The rear of a sewer crawler's hull has a window through which its wiring is reached. This part closes it and carries the connections. Positions are x to the right and z up, in mm, from the hull's middle at axle height.

- Hull rear face: 106 wide, from z -50 to 58, aluminium. Window 44 x 66, centred at z 17.
- Cable socket, stainless: M24 x 1.5, thread 8 long, at (0, 34). It brings its own seal under its flange.
- Gas fill valve: M10 x 1, thread 8 long, at (-12, -4). It seals under its flange too.
- An M8 eye bolt at (37, 2) screws into the hull behind and passes through this part. It takes a 1,500 N pull to the rear.
- Tight against 10 m of water outside and 0.8 bar of gas inside, in sewage.
- Socket and valve are unscrewed for repair.
- 150 a year.

The part is a lid with two threads, so the threads decide its thickness: 8 mm, the full length of both fittings. Pressure asks little. At 0.08 MPa on about 51 x 73 mm it pushes with 298 N, or 50 N on each of six M4 screws.

I mill it from brass C360. The stainless socket doesn't gall in it when it is taken out again. The price is that the aluminium hull becomes the corroding side, so the faces outside the seal have to be kept greased.

A groove 2.6 wide and 1.55 deep on the inner face takes a 2 mm O-ring round the window. All six screws and the eye bolt's 9 mm hole lie outside that ring, so none of them needs a seal of its own. The plate is 100 x 102 mm, inside the hull's face, with 8 mm corners and a 1.5 mm chamfer where ropes and hands pass.

The part in FreeCAD (millimetres):

```python
"""Tail plate."""

import FreeCAD as App
import Part
from FreeCAD import Vector

Y = Vector(0, 1, 0)
CLEAR = {1.6: 1.8, 2: 2.4, 2.5: 2.9, 3: 3.4, 4: 4.5, 5: 5.5, 6: 6.6, 8: 9}
CORD, FINE_CORD, FINEST_CORD = 2, 1.5, 1  # O-ring sections
GROOVE = {CORD: (2.6, 1.55), FINE_CORD: (2, 1.15), FINEST_CORD: (1.4, 0.75)}  # width and depth for each section
HULL_TAIL = -200
HULL_TOP = 58
TAIL_T, TAIL_X, TAIL_BOTTOM, WINDOW = 8, 50, -44, (44, 66, 17)  # the window behind the tail plate: width, height, middle
TAIL_SCREWS = [(s * x, z) for s in (-1, 1) for x, z in ((33, 51), (42, 25), (33, -26))]
SOCKET_Z, SOCKET_THREAD, FILL_AT, FILL_THREAD, EYE_AT = 34, 24, (-12, -4), 10, (37, 2)


def holes(points, way, d, depth):
    """Holes that enter at the points and run along way; a tapped hole is drawn at its major diameter."""
    return [Part.makeCylinder(d / 2, depth, Vector(*p), way) for p in points]


def block(w, h, r, t, y, z):
    """A block with round corners, centred on x = 0 and the height z, that runs from y to y + t."""
    box = Part.makeBox(w, t, h, Vector(-w / 2, y, z - h / 2))
    corners = [e for e in box.Edges if abs(e.Vertexes[0].Y - e.Vertexes[1].Y) > t / 2]
    return box.makeFillet(r, corners)


def seal_groove(y, z, path, cord=CORD):
    """The groove for an O-ring that follows path (width, height, corner radius); it goes into the metal from y towards the rear."""
    (w, h, r), (wide, deep) = path, GROOVE[cord]
    outer = block(w + wide, h + wide, r + wide / 2, deep, y - deep, z)
    inner = block(w - wide, h - wide, r - wide / 2, deep, y - deep, z)
    return outer.cut(inner)


TAIL_SEAL = (WINDOW[0] + 6.6, WINDOW[1] + 6.6, 9.3)

back = HULL_TAIL - TAIL_T
plate = block(2 * TAIL_X, HULL_TOP - TAIL_BOTTOM, 8, TAIL_T, back, (HULL_TOP + TAIL_BOTTOM) / 2)
plate = plate.makeChamfer(1.5, [e for e in plate.Edges if abs(e.CenterOfMass.y - back) < 0.01])
plate = plate.cut(seal_groove(HULL_TAIL, WINDOW[2], TAIL_SEAL))

drills = holes([(x, back, z) for x, z in TAIL_SCREWS], Y, CLEAR[4], TAIL_T)
drills += holes([(EYE_AT[0], back, EYE_AT[1])], Y, CLEAR[8], TAIL_T)
drills += holes([(0, back, SOCKET_Z)], Y, SOCKET_THREAD, TAIL_T)  # M24 x 1.5 for the bulkhead socket
drills += holes([(FILL_AT[0], back, FILL_AT[1])], Y, FILL_THREAD, TAIL_T)  # M10 x 1 for the fill valve
plate = plate.cut(Part.makeCompound(drills))

result = plate
Part.show(result)
```
